A large first-stage gear is wanted for each side of a combat robot's drive. It passes the motor's torque to a chain sprocket hub on the same shaft.

- Driving pinion: 19 teeth, module 2, 20° pressure angle, 15 mm face, centres 87 mm apart, peak torque 6.8 N m in both directions.
- Sprocket hub: a 29.96 mm spigot and a 60 mm flange with six M6 threads on a 46 mm circle. The flange bears on the gear's outer side.
- The floor armour is 78 mm below the shaft's axis.
- Mass counts, because the robot is close to its class limit.
- Expect shock loads, grease and dust.
- Two a year; the hub must be replaceable separately.

The centre distance fixes 68 teeth and a 136 mm pitch circle. The tips reach a radius of 70 mm, 8 mm clear of the floor armour.

Tooth load is only 6.8 / 0.019 = 358 N, so a 10 mm face is enough, and it stays inside the pinion's 15 mm. Like any gear that runs with grit and shocks, it needs hard flanks: 16MnCr5, turned, drilled, hobbed and case-hardened, with the bore ground afterwards.

Most of a solid disc would be idle weight. One side is recessed 4 mm deep out to 118 mm, which leaves a 6 mm web and a full-width rim. Nine 25 mm windows on a 90 mm circle lighten the web further. They start at a radius of 32.5 mm, clear of the hub's flange.

The other side is flat and seats on that flange. A 30 mm bore centres the gear, and six 6.6 mm holes take screws whose heads bear on the floor of the recess.

CAD program (CadQuery, mm):

```python
"""Gear."""

from math import acos, cos, degrees, pi, radians, sin, tan
import cadquery as cq

CLEAR = {4: 4.5, 5: 5.5, 6: 6.6, 8: 9, 12: 13}
MODULE = 2
GEAR_TEETH = 68
BACKLASH = 0.1
PRESSURE_ANGLE = 20
GEAR_W = 10
GEAR_BORE = 30
GEAR_PCD = 46
GEAR_BOLTS = 6
GEAR_WINDOWS, GEAR_WINDOW_D, GEAR_WINDOW_PCD, GEAR_WEB, GEAR_RECESS = 9, 25, 90, 6, 118


def polar(radius, angle):
    return radius * cos(radians(angle)), radius * sin(radians(angle))


def gear_gaps(teeth):
    """The gaps between involute spur teeth; a tooth lies on +X."""
    radius = MODULE * teeth / 2
    base, root, beyond = radius * cos(radians(PRESSURE_ANGLE)), radius - 1.25 * MODULE, radius + 1.2 * MODULE

    def involute(r):
        return tan(acos(min(base / r, 1))) - acos(min(base / r, 1))

    def half(r):
        return degrees((pi * MODULE + 2 * BACKLASH) / 4 / radius - involute(radius) + involute(r))

    flank = [polar(r, half(r)) for r in (root, (root + radius) / 2, radius, (radius + beyond) / 2, beyond)]
    opposite = [(x, -y) for x, y in flank]
    gap = (
        cq.Workplane("XY")
        .moveTo(*flank[0])
        .threePointArc(flank[1], flank[2])
        .threePointArc(flank[3], flank[4])
        .lineTo(*opposite[4])
        .threePointArc(opposite[3], opposite[2])
        .threePointArc(opposite[1], opposite[0])
        .threePointArc((root, 0), flank[0])
        .close()
        .extrude(GEAR_W)
        .val()
    )
    return cq.Compound.makeCompound(
        [gap.rotate((0, 0, 0), (0, 0, 1), (k + 0.5) * 360 / teeth) for k in range(teeth)]
    )


GEAR_R = MODULE * (GEAR_TEETH / 2 + 1)
BORE_CHAMFER = 0.8
RECESS_CHAMFER = 0.5
GEAR = [
    (GEAR_BORE / 2 + BORE_CHAMFER, GEAR_W - GEAR_WEB),
    (GEAR_RECESS / 2, GEAR_W - GEAR_WEB),
    (GEAR_RECESS / 2, RECESS_CHAMFER),
    (GEAR_RECESS / 2 + RECESS_CHAMFER, 0),
    (GEAR_R, 0),
    (GEAR_R, GEAR_W),
    (GEAR_BORE / 2 + BORE_CHAMFER, GEAR_W),
    (GEAR_BORE / 2, GEAR_W - BORE_CHAMFER),
    (GEAR_BORE / 2, GEAR_W - GEAR_WEB + BORE_CHAMFER),
]

result = (
    cq.Workplane("XZ")
    .polyline(GEAR)
    .close()
    .revolve(360, (0, 0), (0, 1))
    .copyWorkplane(cq.Workplane("XY", origin=(0, 0, GEAR_W)))
    .polarArray(GEAR_PCD / 2, 0, 360, GEAR_BOLTS)
    .hole(CLEAR[6])
    .polarArray(GEAR_WINDOW_PCD / 2, 180 / GEAR_WINDOWS, 360, GEAR_WINDOWS)
    .hole(GEAR_WINDOW_D)
    .cut(cq.Workplane(obj=gear_gaps(GEAR_TEETH)))
)
```
